Where a drone's hollow arm enters its fork, the joint is bonded and also clamped sideways by four M4 screws that run right through. One of these plates lies on each side of the fork.
- The fork is 45 mm across there, and its walls beside the arm are only 2.4 mm thick.
- Inside the hollow arm, an aluminium insert with holes for the screws keeps the walls from caving in under their squeeze.
- From their common centre the screws stand 7 mm either way along the arm and 10 mm up and down.
- The flat on the fork's side is 39.6 mm long and 43 mm high. It reaches 15 mm from the screws' centre toward the body and 24.6 mm the other way.
- The plates must spread the screws' squeeze and give them something to hold in. Loose nuts are unwelcome.
- Vibration, outdoors. 320 a year.

A 2.4 mm wall is too thin for an M4 thread and would dent under a bare screw head. So the plate serves as both washer and nut. Two of its holes, on one diagonal, are clear at 4.5 mm, and the two on the other are tapped M4. Put the same plate on the far side and each clear hole faces a thread, so two screws go in from either side and there is only one part to stock.

At 5 mm thick, the thread engages over 1.25 diameters, enough in 7075-T6. The screws are then 5 + 45 + 5 = 55 mm long, a stock length. The plate measures 26 x 28 mm with 4 mm corners, which stays on the flat.

Blanks are laser-cut from sheet. The holes are drilled, and two of them tapped.

CAD program (build123d, mm):

```python
"""Cheek plate, drawn lying flat. The origin is the screws' centre; x runs along the arm, y up or down the fork's side.
On either side of the fork, the face at z = 0 lies against it."""

from typing import NamedTuple
from build123d import *

CHEEK_L = 26
CHEEK_H = 28
CHEEK_T = 5
CHEEK_PITCH = (7, 10)
DOWN = (0, 0, -1)
LOW = (Align.CENTER, Align.CENTER, Align.MIN)
PITCH = {3: 0.5, 4: 0.7, 5: 0.8, 6: 1.0}
CLEAR = {3: 3.4, 4: 4.5, 5: 5.5, 6: 6.6}
SUNK_HEAD = 2.24  # ISO 10642: head over thread diameter
DRILL_POINT = 0.3  # of the diameter, at 118 degrees


class Holes(NamedTuple):
    """Like holes: their mouths, the way into the piece, size and depth. A tapped or sunk hole has its screw's size."""
    at: list
    way: tuple
    d: float
    depth: float
    kind: str = "through"  # or blind, flat, reamed, tapped, tapped through, sunk


def on_z(points, z):
    return [(x, y, z) for x, y in points]


def cut_holes(*groups):
    for h in groups:
        with Locations(*[Plane(p, z_dir=h.way) for p in h.at]):
            Cylinder((CLEAR[h.d] if h.kind == "sunk" else h.d) / 2, h.depth, align=LOW, mode=Mode.SUBTRACT)
            if h.kind == "sunk":
                Cone(SUNK_HEAD * h.d / 2, 0, SUNK_HEAD * h.d / 2, align=LOW, mode=Mode.SUBTRACT)
            if h.kind in ("blind", "tapped"):
                d, depth = (h.d, h.depth) if h.kind == "blind" else (h.d - PITCH[h.d], h.depth + 2 * PITCH[h.d])
                Cylinder(d / 2, depth, align=LOW, mode=Mode.SUBTRACT)
                with Locations((0, 0, depth)):
                    Cone(d / 2, 0, DRILL_POINT * d, align=LOW, mode=Mode.SUBTRACT)


CHEEK_BOLTS = [(u * CHEEK_PITCH[0], v * CHEEK_PITCH[1]) for u, v in ((1, 1), (-1, -1), (1, -1), (-1, 1))]
CHEEK_HOLES = [Holes(on_z(CHEEK_BOLTS[:2], CHEEK_T), DOWN, CLEAR[4], CHEEK_T), Holes(on_z(CHEEK_BOLTS[2:], CHEEK_T), DOWN, 4, CHEEK_T, "tapped through")]

with BuildPart() as plate:
    with BuildSketch():
        RectangleRounded(CHEEK_L, CHEEK_H, 4)
    extrude(amount=CHEEK_T)
    cut_holes(*CHEEK_HOLES)

result = plate.part
```
